On each side of a driverless test car, one member carries the edge of the lidar's roof. Measured from the car's centre plane, the rear axle and the road, the roof edge lies 64 mm out and 718 mm up, from 316 to 480 mm ahead, against the member, whose axis runs 72 mm out and 710 mm up. The member stands on 25 mm steel tubes that run lengthwise 150 mm out and 465 mm up; the rear one ends 325 mm ahead, the front one starts at 915 mm. A 19 mm leg meets it 303 mm ahead. A 16 mm cross tube must meet its front slope 805 mm ahead and 561 mm up. People lean on it with 500 N. Twenty are needed a year, for outdoor use.

One bent tube can be foot, roof edge and foot again, with no joint at the corners. With its bend 540 mm ahead, clear of the roof, the front slope passes through the cross tube's point and lands 975 mm ahead, on the front rail. The rear foot stands at 62 mm.

The slope is 505 mm long, so 500 N square to its middle gives 63 N m. In a 22 x 1.5 mm tube of S355 that is 136 MPa.

All of it lies in one plane that leans in by 18 degrees. It therefore needs only two bends, of 51 and 31 degrees, both at 45 mm radius, with no twist between them. The feet are notched to the 25 mm tubes and welded. Those tubes run parallel to the plane, so the notches are symmetrical about it and the same piece fits left and right.

The model, in build123d:

```python
"""Cage rail.

It lies flat in the xy plane, not as it stands in the car: the origin is its rear foot, on the axis of the 25 mm tube, and x runs up the rear slope.
"""

from math import radians, tan
from build123d import *

RAIL, POST, BRACE, STAY = (25, 2), (22, 1.5), (19, 1.5), (16, 1.5)  # tube: diameter, wall
ARM_TUBE, DIAGONAL_TUBE = (22, 5), (22, 3)
SHEET_T = 1.9
LUG_T = 4.76
FRAME_X = 150
BOTTOM_Z, WAIST_Z, TOP_Z = 158, 400, 465
HOOP_Y = 303
BOTTOM_RAIL_Y, WAIST_RAIL_Y, TAIL_RAIL_Y, NOSE_RAIL_Y = (-30, 1185), (-120, 1185), (-110, 325), (915, 1185)
STRUT_Y = (858, 955)
LUG_REACH = 35
CAGE_X, CAGE_Z = 72, 710
CAGE_Y = (62, 268, 540, 975)  # rear foot, the two bends, front foot
BEND_R = 45
MID_RAIL_Z, SIDE_STAY_Z, BOW_Z = 610, (492, 576), 745
STAND_FOOT_Z, STAND_TIP, STAND_R = 542, (-28, 676), 32  # tip: y, z
POD = ((FRAME_X, 815), (465, 705), (465, 410), (405, 330), (FRAME_X, 330))  # corners of the pod rail: x, y
FLOOR_Z = BOTTOM_Z + RAIL[0] / 2
FLOOR_TOP = FLOOR_Z + SHEET_T
KINGPIN_X = 380
KINGPIN_LEAN = 10
PIVOT_X = FRAME_X + LUG_REACH
ARM_L = KINGPIN_X - PIVOT_X
LOWER_ARM_L = (ARM_L, ARM_L + round((WAIST_Z - BOTTOM_Z) * tan(radians(KINGPIN_LEAN))))
ARM_SPREAD, ARM_END, ARM_FORK = 165, 32, 50  # between the eyes; from the ball to the leg's end and to the fork
DIAGONAL_ANGLE, DIAGONAL_AIM, DIAGONAL_KNEE = 25, 6, 60  # it meets its eye nearly square, so that the weld goes all round
EYE_D = 30
CUP_D = 46
DECK_Z = 563
X, Y, Z = Vector(1, 0, 0), Vector(0, 1, 0), Vector(0, 0, 1)
CUT = Mode.SUBTRACT


def axial(origin, z_dir, x_dir=None):
    """The place of a piece by its own z axis."""
    return Location(Plane(origin, x_dir=x_dir, z_dir=z_dir))


def flat(origin, x_dir, y_dir):
    """The place of a piece by its own x axis and the side on which its y axis lies."""
    return Location(Plane(origin, x_dir=x_dir, z_dir=Vector(x_dir).cross(Vector(y_dir))))


def spot(place, x=0, y=0, z=0):
    return (place * Pos(x, y, z)).position


def heading(place, way):
    return spot(place, *way) - spot(place)


def member(a, b, size, *meets):
    """A tube from node a to node b, and the tubes (node, direction, size) that its ends are notched to."""
    a, b = Vector(a), Vector(b)
    place = flat(a, b - a, meets[0][1] if meets else Z if abs((b - a).Z) < 1 else X)
    return described(place, [a, b], size, 0, meets)


def bent(points, size, radius, *meets):
    """The same for a tube that is bent in one plane through points."""
    points = [Vector(p) for p in points]
    return described(flat(points[0], points[1] - points[0], points[2] - points[1]), points, size, radius, meets)


def described(place, points, size, radius, meets):
    back = place.inverse()
    return {"place": place, "path": [spot(back, *p) for p in points], "size": size, "radius": radius,
            "notches": [(spot(back, *node), heading(back, Vector(way).normalized()), other[0]) for node, way, other in meets]}


LEAN = Vector(CAGE_X - FRAME_X, 0, CAGE_Z - TOP_Z).normalized()


def cage(y, z):
    """A point in the leaning side of the cage."""
    return Vector(FRAME_X + (z - TOP_Z) * LEAN.X / LEAN.Z, y, z)


def sided(vector, side):
    x, y, z = vector
    return Vector(side * x, y, z)


CAGE = [cage(y, z) for y, z in zip(CAGE_Y, (TOP_Z, CAGE_Z, CAGE_Z, TOP_Z))]
REAR_SLOPE, FRONT_SLOPE = CAGE[1] - CAGE[0], CAGE[2] - CAGE[3]


def on_rear_slope(z):
    return CAGE[0] + REAR_SLOPE * ((z - TOP_Z) / REAR_SLOPE.Z)


def on_front_slope(z):
    return CAGE[3] + FRONT_SLOPE * ((z - TOP_Z) / FRONT_SLOPE.Z)


def rail(span, z):
    return member((FRAME_X, span[0], z), (FRAME_X, span[1], z), RAIL)


def between_rails(a, b, size, corner=False):
    return member(a, b, size, (a, Y, RAIL), (b, Y, RAIL), *([(a, X, POST), (b, X, POST)] if corner else []))


def across(node, way, other):
    return member(node, sided(node, -1), STAY, (node, way, other), (sided(node, -1), sided(way, -1), other))


def arch(node, tip, way, radius):
    return bent([node, tip, sided(node, -1)], STAY, radius, (node, way, POST), (sided(node, -1), sided(way, -1), POST))


def lower_leg(length):
    return member((-length, 0, 0), (0, 0, 0), ARM_TUBE, ((-length, 0, 0), Y, (EYE_D,)), ((0, 0, 0), Z, (CUP_D,)))


def diagonal(length):
    root, crotch = Vector(-length, ARM_SPREAD + DIAGONAL_AIM), (-ARM_FORK, 0, 0)
    return bent([root, root + X.rotate(Axis.Z, -DIAGONAL_ANGLE) * DIAGONAL_KNEE, crotch], DIAGONAL_TUBE, BEND_R, (root, Y, (EYE_D,)), (crotch, X, ARM_TUBE))


DECK_CROSS_Z = DECK_Z - LUG_T / 2
POD_NODES = [Vector(x, y, WAIST_Z) for x, y in POD]
POD_POST_TOP = Vector(POD[1][0], 0, WAIST_Z)
MID_RAIL_ENDS = cage(HOOP_Y, MID_RAIL_Z), on_front_slope(MID_RAIL_Z)
SIDE_STAY_ENDS = cage(HOOP_Y, SIDE_STAY_Z[0]), on_rear_slope(SIDE_STAY_Z[1])
LEG_ENDS = cage(HOOP_Y, TOP_Z), cage(HOOP_Y, CAGE_Z)
TUBES = {
    "Bottom rail": rail(BOTTOM_RAIL_Y, BOTTOM_Z),
    "Waist rail": rail(WAIST_RAIL_Y, WAIST_Z),
    "Tail rail": rail(TAIL_RAIL_Y, TOP_Z),
    "Nose rail": rail(NOSE_RAIL_Y, TOP_Z),
    "Cross tube": between_rails((-FRAME_X, 0, 0), (FRAME_X, 0, 0), POST),
    "Post": between_rails((FRAME_X, 0, BOTTOM_Z), (FRAME_X, 0, WAIST_Z), POST),
    "Short post": between_rails((FRAME_X, 0, WAIST_Z), (FRAME_X, 0, TOP_Z), BRACE),
    "Corner post": between_rails((FRAME_X, 0, BOTTOM_Z), (FRAME_X, 0, WAIST_Z), BRACE, corner=True),
    "Short corner post": between_rails((FRAME_X, 0, WAIST_Z), (FRAME_X, 0, TOP_Z), BRACE, corner=True),
    "Nose strut": between_rails((FRAME_X, STRUT_Y[0], WAIST_Z), (FRAME_X, STRUT_Y[1], TOP_Z), STAY),
    "Pod rail": bent(POD_NODES, POST, BEND_R, (POD_NODES[0], Y, RAIL), (POD_NODES[-1], Y, RAIL)),
    "Pod post": member((POD_POST_TOP.X, 0, FLOOR_TOP), POD_POST_TOP, STAY, (POD_POST_TOP, Y, POST)),
    "Cage rail": bent(CAGE, POST, BEND_R, (CAGE[0], Y, RAIL), (CAGE[3], Y, RAIL)),
    "Cage leg": member(*LEG_ENDS, BRACE, (LEG_ENDS[0], Y, RAIL), (LEG_ENDS[1], Y, POST)),
    "Mid rail": member(*MID_RAIL_ENDS, STAY, (MID_RAIL_ENDS[0], LEAN, BRACE), (MID_RAIL_ENDS[1], FRONT_SLOPE, POST)),
    "Side stay": member(*SIDE_STAY_ENDS, STAY, (SIDE_STAY_ENDS[0], LEAN, BRACE), (SIDE_STAY_ENDS[1], REAR_SLOPE, POST)),
    "Rear deck tube": across(cage(HOOP_Y, DECK_CROSS_Z), LEAN, BRACE),
    "Front deck tube": across(on_front_slope(DECK_CROSS_Z), FRONT_SLOPE, POST),
    "Roof bow": arch(LEG_ENDS[1], (0, HOOP_Y, BOW_Z), Y, STAND_R),
    "Antenna stand": arch(on_rear_slope(STAND_FOOT_Z), (0, *STAND_TIP), REAR_SLOPE, STAND_R),
    # the wishbone's tubes lie about its ball joint
    "Wishbone leg": member((-ARM_L, 0, 0), (-ARM_END, 0, 0), ARM_TUBE, ((-ARM_L, 0, 0), Y, (EYE_D,))),
    "Wishbone diagonal": diagonal(ARM_L),
    "Rear lower leg": lower_leg(LOWER_ARM_L[0]),
    "Front lower leg": lower_leg(LOWER_ARM_L[1]),
    "Front lower diagonal": diagonal(LOWER_ARM_L[1]),
}
plan = TUBES["Cage rail"]

d, wall = plan["size"]
with BuildPart() as part:
    with BuildSketch(Plane.YZ):
        Circle(d / 2)
        Circle(d / 2 - wall, mode=CUT)
    if plan["radius"]:
        with BuildLine():
            FilletPolyline(*[(p.X, p.Y) for p in plan["path"]], radius=plan["radius"])
        sweep()
    else:
        extrude(amount=plan["path"][1].X)
    for node, way, notch in plan["notches"]:
        with Locations(axial(node, way) * Rot(0, 0, 45)):
            Cylinder(notch / 2, 4 * notch, mode=CUT)

result = part.solids().sort_by(SortBy.VOLUME)[-1]
```
